Three antennas screw into the thin skin of a drone, and each needs a threaded seat behind that skin. That makes 180 seats a year.

Take the antenna's axis and the inside of the skin as datum. The antenna has an M8 x 1.25 stud that reaches 8.4 to 8.8 mm past the inside of the skin, depending on the place. The skin is 2 mm thick with an 8.5 mm hole. It is curved round the fuselage and all but straight along it: 10 mm to either side of the axis its inside has fallen away by 0.4 to 0.7 mm, depending on the place, and 10 mm fore and aft by next to nothing. One design must suit all three places.

A hand can knock an antenna with 20 N, 70 mm outside the skin. The seat must not turn or come loose when an antenna is changed. It lives in damp air, from -20 to 45 °C.

A plastic thread would wear as antennas are changed, so the seat is 6061 aluminium. It is round throughout, so it is turned, tapped and parted off from bar.

The M8 thread runs through the full 8 mm of height, which uses nearly all of the stud's reach. The boss is 14 mm across and leaves 3 mm round the thread.

A 20 mm flange spreads the load into the skin, where it is bonded. A 20 N knock at 70 mm gives 1.4 N·m, or about 1.8 MPa at the edge of the bond.

The bonded face is flat out to 5 mm radius, then falls by 0.5 mm at the rim. That lies between the 0.4 and 0.7 mm of the three places, so to either side the adhesive makes up only a few tenths. Fore and aft the skin does not fall with the crown. The edge of the flat, which touches at the sides, holds the face 0.1 to 0.2 mm off the skin, and the crown adds 0.5 mm, so the gap at the rim is 0.6 to 0.7 mm there. The seat is therefore bedded in a gap-filling paste adhesive, right out to the rim.

CAD program (FreeCAD, mm):

```python
"""Antenna base. Its crowned face is bonded under the skin."""

import FreeCAD as App
import Part
from FreeCAD import Vector

JACK_D = 8
JACK_FLANGE = 20
JACK_BASE, JACK_CROWN = (14, 2, 8), 0.5  # boss, thickness of the flange, height

boss, flange, high = JACK_BASE
profile = Part.makePolygon([
    Vector(JACK_D / 2, 0, 0),
    Vector(JACK_D / 2 + 1, 0, 0),
    Vector(JACK_FLANGE / 2, 0, JACK_CROWN),
    Vector(JACK_FLANGE / 2, 0, flange),
    Vector(boss / 2, 0, flange),
    Vector(boss / 2, 0, high),
    Vector(JACK_D / 2, 0, high),
    Vector(JACK_D / 2, 0, 0),
])
base = Part.Face(profile).revolve(Vector(0, 0, 0), Vector(0, 0, 1), 360)

result = base
Part.show(result)
```
